Carries a welding gun in front of a robot's wrist. Datum: the outer face of the flange that holds it; distances run along the axis.

- Flange: bore 27.03 mm, 8 mm deep. Three M6 screws on a 15 mm circle reach 13.5 mm past its floor; a 5 mm dowel, 9.5 mm off the axis and midway between two of the screws, stands 6.5 mm out of it.
- Gun clamp: a flat face in the plane of the axis and the flange's dowel, from 246 to 304 mm. Seen from the gun toward the flange, with that dowel on the left, the clamp lies above the face. It has M6 threads at 259 and 283 mm, and 4 mm dowels standing 5 mm proud at 253 and 289 mm, 7 mm to the right of the axis.
- Load: 150 N square to that face, 509 mm out and 144 mm beside the axis.
- The wrist lifts it, so weight counts.
- 300 a year.

A solid bar of 6061-T6 gives metal for threads at one end and a lap joint at the other, and weighs only about 0.42 kg. It is turned to 27 mm, 303 mm long, then milled and drilled.

The last 49.5 mm are cut down to the axis, so the clamp lies on a flat. This half-round is the weak place. At its root the knock makes 150 N x 0.2635 m = 39.5 N m, or 84 MPa, and its 22 N m of twist adds about 25 MPa of shear. At the first screw hole bending alone would make about 190 MPa if the clamp took no share, and the alloy yields at 276.

The two M6 heads are sunk into the round back, with 7 mm left under them. The dowels enter a hole and a slot, so only one of them fixes the position along the rod. The shoulder of the cut stands at 245.5 mm, 0.5 mm short of the clamp. At 246 mm, just where the clamp begins, it would leave no gap and could keep the clamp off its dowels.

In the other end are three M6 threads, 15.5 mm deep, and the dowel's hole.

CAD program (CadQuery, mm):

```python
"""Extension rod. z = 0 is its end in the flange's bore, 8 mm behind the brief's datum; the clamp lies toward +y."""

import cadquery as cq

LEAD = 0.5  # lead-in chamfer
DOWEL_PLAY = 0.01
DOWEL_SLOT = 2
PITCH = {2: 0.4, 3: 0.5, 4: 0.7, 5: 0.8, 6: 1, 8: 1.25, 16: 2}
CLEAR = {3: 3.4, 4: 4.5, 5: 5.5, 6: 6.6, 8: 9}
TAP_DRILL = {3: 2.5, 4: 3.3, 5: 4.2, 6: 5, 8: 6.8}
HEAD = {3: 5.5, 4: 7, 5: 8.5, 6: 10, 8: 13, 16: 24}
DISC_THICK = 21
DOWEL_DEPTH = 7.5
ROD_R = 13.5
ROD_SEAT, ROD_SCREW, ROD_SCREWS, ROD_CIRCLE, ROD_SINK = 8, (6, 20), 3, 7.5, 6.5  # the rod is bonded into its seat, and drawn home by screws
ROD_DOWEL, ROD_DOWEL_R = (5, 12), 9.5  # between two of the screws, it clocks the rod and takes its twist
CLAMP_AT = 275
CLAMP_LENGTH = 58
LAP_LENGTH, LAP_PITCH, LAP_SCREW, LAP_SEAT = 49, 24, (6, 16), 7
LAP_DOWEL = (4, 10)
LAP_DOWEL_PITCH = 36
LAP_DOWEL_SIDE = 7
LAP_DOWEL_DEPTH = 5.5
LAP_GAP = 0.5  # from the cut's shoulder to the clamp, so that only a dowel fixes it along the rod
ROD_LENGTH = ROD_SEAT + CLAMP_AT - CLAMP_LENGTH / 2 + LAP_LENGTH

ROD_DOWEL_SPOT = (-ROD_DOWEL_R, 0)
ROD_THREAD = ROD_SCREW[1] - (DISC_THICK - ROD_SEAT - ROD_SINK) + 2
LAP_MIDDLE = -4  # from the clamp's middle, along the rod
LAP_SPOTS = [LAP_MIDDLE + side * LAP_PITCH / 2 for side in (1, -1)]
LAP_DOWEL_SPOTS = [(LAP_MIDDLE + side * LAP_DOWEL_PITCH / 2, LAP_DOWEL_SIDE) for side in (-1, 1)]


def rod_holes():
    """Along the rod, the screws of its lap joint."""
    return [ROD_SEAT + CLAMP_AT + spot for spot in LAP_SPOTS]


def lap_dowel_places():
    """On the flat of the rod's lap, with x along the rod."""
    return [(ROD_SEAT + CLAMP_AT + along, side) for along, side in LAP_DOWEL_SPOTS]


hole, slot = lap_dowel_places()
lap_dowel_width = LAP_DOWEL[0] + 2 * DOWEL_PLAY

rod = cq.Workplane("XY").circle(ROD_R).extrude(ROD_LENGTH).edges("%CIRCLE").chamfer(LEAD)

# blind tapped holes, drilled three pitches deeper
rod = (
    rod.faces("<Z")
    .workplane(origin=(0, 0, 0))
    .polarArray(ROD_CIRCLE, 0, 360, ROD_SCREWS)
    .cboreHole(TAP_DRILL[ROD_SCREW[0]], ROD_SCREW[0], ROD_THREAD, ROD_THREAD + 3 * PITCH[ROD_SCREW[0]])
)
rod = (
    rod.faces("<Z")
    .workplane(origin=(0, 0, 0))
    .pushPoints([ROD_DOWEL_SPOT])
    .hole(ROD_DOWEL[0] + 2 * DOWEL_PLAY, DOWEL_DEPTH)
)

lap = (
    cq.Workplane("XY")
    .box(2 * ROD_R + 2, ROD_R + 1, LAP_LENGTH + LAP_GAP, centered=(True, False, False))
    .translate((0, 0, ROD_LENGTH - LAP_LENGTH - LAP_GAP))
)
rod = rod.cut(lap)

rod = (
    rod.copyWorkplane(cq.Workplane("XZ", origin=(0, -ROD_R, 0)))
    .pushPoints([(0, z) for z in rod_holes()])
    .cboreHole(CLEAR[LAP_SCREW[0]], HEAD[LAP_SCREW[0]] + 1, ROD_R - LAP_SEAT, ROD_R)
)

rod = rod.copyWorkplane(cq.Workplane("ZX")).pushPoints([hole]).hole(lap_dowel_width, LAP_DOWEL_DEPTH)
rod = (
    rod.copyWorkplane(cq.Workplane("ZX"))
    .pushPoints([slot])
    .slot2D(DOWEL_SLOT + lap_dowel_width, lap_dowel_width)
    .cutBlind(-LAP_DOWEL_DEPTH)
)

result = rod
```
